The main housing of a forklift mast valve guides the lift and tilt spools and connects them to pump, tank and cylinders. 3,000 a year. Sizes in mm: x from the left, y from the front, z from the feet.

- Spools: 16 diameter, along y, at x 68 and 138, z 48.
- Hoses on top (x/y): pump G1/2 27/89; lift G3/8 35/21; return G3/4 100/72; tilt G1/4 112/34, 138/114.
- Truck bolts, M10, from below: 12/20, 12/118, 116/20.
- Front: a 15 mm lock poppet 4 right of and 26 above each spool, under a solenoid block. The lowering screw in the lift spool's block drains to tank through a 3 mm hole at x 82, z 61.
- Rear: M20 relief cartridge, x 108, z 23; switch brackets.
- Right side, x 158: attachment section on four M10 rods (y/z 47/81, 93/81, 28/13, 112/13); passages at 18/48, 63/48, 122/48, 70/23.
- Each function needs a load check.
- 60 L/min, 200 bar, 0 to 80 °C; whole valve under 20 kg.
- Three-axis machining.

The passages between checks, spools and locks bend round each other where no drill reaches. So I have the body sand cast in GJL-300 iron round a core, parted on the spools' plane with 1 degree of draft.

Cored edges are too rough to time a spool. Each gallery therefore gets a milled recess, 8 mm wide and 19.5 mm across, which leaves lands of at least 6 mm between neighbours. Round the spools the core is only 6 mm wide, which gives the cutter 1 mm on each side. With a core 8 mm wide there too, the cutter would have nothing to take off its sides: a core that sits 0.5 mm off would leave a rough edge 0.5 mm outside the recess. From 13 mm off a spool's axis outward the passages are 8 mm wide, to keep their room for the oil.

The body ends just after the tilt spool. The tilt check's bore then opens on the joint face, where a straight cutter reaches its seat. The lift check goes in from the left side. Every hole stands square to a face, so three axes are enough.

A solid block of 158 × 140 × 94 mm would weigh 15 kg at 7.2 g/cm³, too much of the valve's 20 kg. Hollows in the top and underside take iron away and leave the port pad and the feet standing. The feet are tapped 18.5 mm deep for the truck's M10 bolts.

CAD program (CadQuery, mm):

```python
"""Body."""

from math import atan2, degrees, dist, radians, tan
import cadquery as cq

LENGTH = 140
BODY_W = 158
TOP = 94
BELLY = 4
MID = LENGTH / 2
STOCK = 2.5
LIFT_X = 68
TILT_X = 138
SPOOL_Z = 48
LOCK = (4, 26)  # lock poppet and solenoid, from their spool
LOCK_Z = SPOOL_Z + LOCK[1]
RELIEF_X, FEED_Z = 108, 23
RODS = [(MID - 23, 81), (MID + 23, 81), (MID + 42, 13), (MID - 42, 13)]
INLET, LIFT_PORT, RETURN = (27, 89), (35, 21), (100, 72)
TILT_PORTS = [(112, 34), (TILT_X, 114)]
CHECK_Z, NOTCH_Y, SPOT, LINE_PLUG = 76, 114, 0.5, (24, 73)
MOUNTS = [(12, 20), (12, 118), (116, 20)]  # M10 in the feet
PLATE_AT = (102, 113)
RIVET_PITCH = 35
T1, A, P1, C1, C2, P2, B, T2 = GALLERIES = [MID + y for y in (-52, -38, -24, -7, 7, 24, 38, 52)]
LIFT_GALLERIES = [T1, A, P1, C1, C2, T2]
GALLERY_W, RING_D, RECESS_D = 8, 22, 19.5  # a milled recess gives each cored gallery its two control edges
CORE_W, COLLAR_D = 6, 26  # within this diameter round a spool the core is narrower, so the recess has 1 to cut on each side
BORE = 16
SUNK = 0.2  # a seal plate lies this far under the face, so that it never holds its block off
GLAND_D = 28
SHEET = 2
SEAL_W = 2.7
GLAND_SEAT = SHEET + SUNK
BLOCK_SCREWS = {x: [(-14, 35), (-7, -22), third] for x, third in ((LIFT_X, (25, 17)), (TILT_X, (15, 10.5)))}
DOWELS, DOWEL_D, DOWEL_L, DOWEL_OUT = [(-10, 17), (11, -17)], 4, 10, 4  # they line the solenoid up with its poppet
END_SCREWS = [(9.5, 19.5), (-9.5, -19.5)]
NEEDLE_X = 14
DRAIN_Y = 13
HOUSING_SCREWS = [(14, 23), (-14, -23), (18, 10)]
POPPET_BORE = 15
POPPET_SEAT = 11
POPPET_DEPTH = 24
WAYS = {"+X": (1, 0, 0), "-X": (-1, 0, 0), "+Y": (0, 1, 0), "-Y": (0, -1, 0), "+Z": (0, 0, 1), "-Z": (0, 0, -1)}
POINT = tan(radians(20))
PIPE = {  # ISO 228 threads in ISO 1179-1 ports: major diameter, pitch, tap drill, stud length, flat seat
    "G1/8": (9.73, 0.907, 8.8, 8, 15), "G1/4": (13.16, 1.337, 11.8, 12, 24), "G3/8": (16.66, 1.337, 15.25, 12, 28),
    "G1/2": (20.96, 1.814, 19, 14, 32), "G3/4": (26.44, 1.814, 24.5, 16, 38)}


def port(size, *beyond, sunk=SPOT):
    d, pitch, core, stud, seat = PIPE[size]
    depth = sunk + stud + round(1.5 * pitch + 0.2, 1)
    return [("flat", seat, sunk)] * bool(sunk) + [("tap", d, depth, pitch), ("drill", core, depth + 3), *beyond]


def poppet_bore(start=0, reach=8):
    seat = start + POPPET_DEPTH
    return [("ream", POPPET_BORE, seat - 3), ("flat", POPPET_BORE - 0.25, seat),
            ("ream", POPPET_SEAT, seat + reach - 1), ("drill", POPPET_SEAT - 0.2, seat + reach)]


def spool_bore(x):
    steps = [("flat", GLAND_D, GLAND_SEAT), ("bore", 19.3, GLAND_SEAT + SEAL_W), ("hone", BORE, MID + 2)]
    return [("-Y", (x, 0, SPOOL_Z), steps), ("+Y", (x, LENGTH, SPOOL_Z), steps)]


M6 = [("tap", 6, 11, 1), ("drill", 5, 13.5)]
SHORT_M6 = [("tap", 6, 9.5, 1), ("drill", 5, 11)]  # over the rear tank gallery
LONG_M6 = [("tap", 6, 12.5, 1), ("drill", 5, 14)]
M10 = [("tap", 10, 18.5, 1.5), ("drill", 8.5, 22)]
M20 = [("lead", 22.2, 0, 60), ("flat", 21.25, 2.8), ("tap", 20, 13.5, 1.5)]
RELIEF_CAVITY = [*M20[:2], ("tap", 20, 16, 1.5), ("drill", 18.5, 19), ("flat", 18, 49), ("lead", 17.5, 49, 60), ("ream", 16, 58.5),
                 ("drill", 15.5, 60), ("drill", 11, 70)]
FACE_SEAL = ("flat", 20, 1.5)  # takes an O-ring 16 x 2
PLUGS = [  # piece, thread, face, place, depth of its seat, the drilling behind it
    ("Check plug", "G1/2", "-X", (0, P1, CHECK_Z), 0, poppet_bore(PIPE["G1/2"][3])),
    ("Gauge plug", "G1/8", "-X", (0, 68, 80), 0, [("drill", 6.6, 46)]),
    ("Hex plug", "G3/8", "-Y", (38, 0, 17), 0, [("drill", 11, C1)]),
    ("Socket plug", "G3/8", "-Y", (LINE_PLUG[0], 0, LINE_PLUG[1]), SPOT, []),
    ("Small plug", "G1/4", "-Y", (40, 0, 45), 5, []),
    ("Small plug", "G1/4", "+Y", (25, NOTCH_Y + 1, 72), 3, [("drill", 8.5, 25)])]


def plug_holes(plugs):
    return [(face, at, port(size, *beyond, sunk=sunk)) for _, size, face, at, sunk, beyond in plugs]


BODY_JOINT = [*[((y, SPOOL_Z), [("drill", 11, 10.5)]) for y in (T1, C1, T2)], ((MID, FEED_Z), [("drill", 11, 12)])]
RIVETS = [(PLATE_AT[0] + side * RIVET_PITCH / 2, PLATE_AT[1]) for side in (-1, 1)]
BODY_HOLES = [
    *spool_bore(LIFT_X), *spool_bore(TILT_X), *plug_holes(PLUGS),
    ("+Z", (*INLET, TOP), port("G1/2", ("drill", 15, 26))), ("+Z", (*LIFT_PORT, TOP), port("G3/8")),
    ("+Z", (*RETURN, TOP), port("G3/4", ("drill", 19, 30))), *[("+Z", (*at, TOP), port("G1/4")) for at in TILT_PORTS],
    *[("+Z", (*at, TOP), [("drill", 2.5, 6)]) for at in RIVETS], *[("-Z", (*at, 0), M10) for at in MOUNTS],
    *[("-Y", (x + LOCK[0], 0, LOCK_Z), poppet_bore()) for x in (LIFT_X, TILT_X)],
    *[("-Y", (x + u, 0, SPOOL_Z + v), M6) for x in (LIFT_X, TILT_X) for u, v in BLOCK_SCREWS[x]],
    *[("-Y", (x + u, 0, SPOOL_Z + v), [("ream", DOWEL_D - 0.01, DOWEL_L - DOWEL_OUT), ("drill", DOWEL_D - 0.2, 7)])
      for x in (LIFT_X, TILT_X) for u, v in DOWELS],
    ("-Y", (LIFT_X + NEEDLE_X, 0, SPOOL_Z + DRAIN_Y), [("flat", 7.5, 1.15), ("drill", 3, 20)]),
    *[("+Y", (LIFT_X + v, LENGTH, SPOOL_Z + u), SHORT_M6) for u, v in END_SCREWS],
    *[("+Y", (TILT_X - u, LENGTH, SPOOL_Z + v), LONG_M6) for u, v in HOUSING_SCREWS],
    ("+Y", (RELIEF_X, LENGTH, FEED_Z), RELIEF_CAVITY), ("+X", (BODY_W, P1, FEED_Z), poppet_bore()),
    *[("+X", (BODY_W, *at), [FACE_SEAL, *steps]) for at, steps in BODY_JOINT],
    *[("+X", (BODY_W, *at), M10) for at in RODS]]


def gallery(y, width, *path):
    return "Y", y - GALLERY_W / 2, y + GALLERY_W / 2, width, path


LIFT, TILT, FEED = (LIFT_X, SPOOL_Z), (TILT_X, SPOOL_Z), (RELIEF_X, FEED_Z)
SUPPLY, TANK, BRIDGE, TILT_LINE = (48, 74), (98, 61), (126, 68), (TILT_PORTS[0][0], 75)
RISER_Y = T1 + 3.5  # the front tank passage rises behind the lift block's third screw
BODY_CORE = [
    *[gallery(y, RING_D, LIFT) for y in LIFT_GALLERIES], *[gallery(y, RING_D, TILT) for y in GALLERIES],
    # pump oil: to the lift check, the open centre, the relief and the other two checks
    gallery(INLET[1], 16, (25, 70), (47, 72)), ("Y", P1 - 4, INLET[1], 14, [SUPPLY]),
    gallery(C1, 13, SUPPLY, (48, 48), LIFT), gallery(C1, 12, (48, 48), (38, 18), FEED),
    ("Y", P1, MID, 11, [FEED]), gallery(P1, 12, FEED, (124, FEED_Z)), gallery(MID, 12, FEED, (146, FEED_Z)),
    gallery(C2, 12, (LIFT_X, 42), (TILT_X, 42)),
    # from the checks to the bridges
    ("X", 28, 35.5, 20, [(P1, CHECK_Z)]), gallery(P1, 10, (30, 64), (32, 54)), gallery(P1, 12, (32, 54), LIFT),
    ("X", 136, 144, 20, [(P1, FEED_Z)]), gallery(P1, 10, (140, 35), TILT),
    *[gallery(y, 12, TILT, BRIDGE) for y in (P1, P2)], ("Y", P1, P2, 11, [BRIDGE]),
    # from the spools through the locks to the ports
    *[gallery(A, 14, (x, SPOOL_Z), (x + LOCK[0], LOCK_Z)) for x in (LIFT_X, TILT_X)],
    *[gallery(T1, 20, (x + LOCK[0], LOCK_Z + 1)) for x in (LIFT_X, TILT_X)],
    gallery(T1, 12, LINE_PLUG, (36, 73), (48, 68), (56, 68), (71, 75)),
    gallery(T1, 10, TILT_LINE, (118, 69), (126, 69), (141, 75)), ("Y", T1, 39, 11, [TILT_LINE]),
    gallery(B, 12, TILT, (TILT_X, 75)), ("Y", B, 119, 11, [(TILT_X, 75)]),
    # back to tank
    gallery(T1, 14, (40, 45), (TILT_X, 45)), gallery(T2, 14, (LIFT_X, 45), (TILT_X, 45)),
    *[gallery(y, 15, (TANK[0], 45), TANK) for y in (RISER_Y, T2)], ("Y", RISER_Y, T2, 14, [TANK]), gallery(RISER_Y, 8, TANK, (84, 60)),
    ("Y", 92, 127.5, RING_D + 1, [FEED]), gallery(T2, 16, FEED, (RELIEF_X, 42))]


def turned(outline):
    """A solid of revolution about Z, closed to the axis at both ends of its outline."""
    points = list(dict.fromkeys([(0, outline[0][1]), *outline, (0, outline[-1][1])]))
    return cq.Workplane("XZ").polyline(points).close().revolve(360, (0, 0, 0), (0, 1, 0)).val()


def on(face, at):
    """A place on a face, with z pointing out of it and, on upright faces, y up."""
    across = {"+X": "+Y", "-X": "-Y", "+Y": "-X"}.get(face, "+X")
    return cq.Location(cq.Plane(at, WAYS[across], WAYS[face]))


def hole(steps):
    outline, depth = [], 0
    for (how, d, end, *more), (_, below, *_) in zip(steps, [*steps[1:], ("", 0)]):
        outline += [(d / 2, -depth), (d / 2, -end)]
        depth = end + (d - below) / 2 * (1 / tan(radians(more[0] / 2)) if how == "lead" else POINT * (how == "drill"))
    return turned([*outline, (0, -depth)][::-1])


def drills(holes):
    """The stepped holes, as solids to cut away."""
    return cq.Workplane().newObject([hole(steps).moved(on(face, at)) for face, at, steps in holes])


def prism(outline, z0, z1, corner, taper):
    sketch = cq.Sketch().face(cq.Wire.makePolygon(outline, close=True)).vertices().fillet(corner)
    return cq.Workplane("XY", origin=(0, 0, z0)).placeSketch(sketch).extrude(z1 - z0, taper=taper)


def rectangle(x0, y0, x1, y1):
    return [(x0, y0), (x1, y0), (x1, y1), (x0, y1)]


def recesses(x, galleries):
    ring = turned([(RECESS_D / 2, -GALLERY_W / 2), (RECESS_D / 2, GALLERY_W / 2)])
    return [ring.moved(on("+Y", (x, y, SPOOL_Z))) for y in galleries]


def collars(x, galleries):
    """What the core lacks on both sides of each gallery round a spool; it reaches 1 into the land, for a clean cut."""
    collar = turned([(COLLAR_D / 2, CORE_W / 2), (COLLAR_D / 2, GALLERY_W / 2 + 1)])
    return [collar.moved(on(face, (x, y, SPOOL_Z))) for y in galleries for face in ("+Y", "-Y")]


def passages(runs):
    """The room that a sand core leaves."""
    solids = []
    for axis, start, end, width, path in runs:
        if axis == "Y":
            run = cq.Workplane("XZ", origin=(0, end, 0))
        else:
            run = cq.Workplane("YZ", origin=(start, 0, 0))
        if len(path) == 1:
            run = run.moveTo(*path[0]).circle(width / 2)
        else:
            sketch = cq.Sketch()
            for a, b in zip(path, path[1:]):
                middle = ((a[0] + b[0]) / 2, (a[1] + b[1]) / 2)
                angle = degrees(atan2(b[1] - a[1], b[0] - a[0]))
                sketch = sketch.push([middle]).slot(dist(a, b), width, angle).clean()
            run = run.placeSketch(sketch)
        run = run.extrude(end - start).faces(f"<{axis} or >{axis}").edges().fillet(2)
        solids += run.solids().vals()
    return cq.Workplane().newObject(solids).combine()


def hollow(outline, floor, up=True):
    """A drafted, round-cornered hollow that the sand leaves in the body's top or underside."""
    sand = prism(outline, -SPOOL_Z, 0, 6, 1).faces(">Z").edges().fillet(3)
    if up:
        sand = sand.mirror("XY")
    return sand.translate((0, 0, floor)).val()


plan = rectangle(-STOCK, -STOCK, BODY_W + STOCK, LENGTH + STOCK)

# the sloping corner in front of the check plug
shoulder = cq.Solid.makeLoft([
    cq.Wire.makePolygon([(-4, y, z), (26, y, z + 27), (-4, y, z + 27)], close=True)
    for y, z in ((-5, 73), (10, 73), (25, 78), (40, 86), (55, 88), (70, 88), (85, 88))])

# parted on the spools' plane; the hollows leave the port pad and the feet standing
hollows = cq.Workplane().newObject([
    hollow([(-15, 79), (9, 79), (9, NOTCH_Y), (43, NOTCH_Y), (43, 155), (-15, 155)], 52),
    hollow([(47, 52), (77, 52), (77, 104), (66, 112), (66, 128), (175, 128), (175, 155), (30, 155), (30, 108),
            (47, 108)], TOP - 5),
    hollow([(121, 50), (175, 50), (175, 100), (113, 100), (121, 84)], TOP - 4),
    hollow(rectangle(83, LENGTH - 3.5, 114, 155), 68),
    hollow([(-15, 42), (24, 42), (24, 76), (90, 76), (90, 155), (28, 155), (28, 100), (-15, 100)], 26, up=False),
    hollow(rectangle(53, 20, 95, 51), 28, up=False), hollow(rectangle(-15, -15, 25, 2.5), 31, up=False),
    hollow([(22, -15), (102, -15), (102, 40), (175, 40), (175, 99), (132, 99), (132, 155), (22, 155)], BELLY, False),
    hollow(rectangle(126, 125, 175, 155), 15, up=False)])
casting = (
    prism(plan, SPOOL_Z, 2 * SPOOL_Z + STOCK, 10, 1)
    .mirror("XY", (0, 0, SPOOL_Z), union=True)
    .cut(shoulder)
    .cut(hollows)
)

# the core is narrowed round the spools, which leaves iron for the recess cutter
core = passages(BODY_CORE).cut(
    cq.Workplane().newObject(collars(LIFT_X, LIFT_GALLERIES) + collars(TILT_X, GALLERIES)))

body = (
    casting
    .intersect(cq.Workplane().box(BODY_W, LENGTH, TOP, centered=False))
    .cut(core)
    .cut(cq.Workplane().newObject(recesses(LIFT_X, LIFT_GALLERIES) + recesses(TILT_X, GALLERIES)))
    .cut(drills(BODY_HOLES))
)

result = body
```
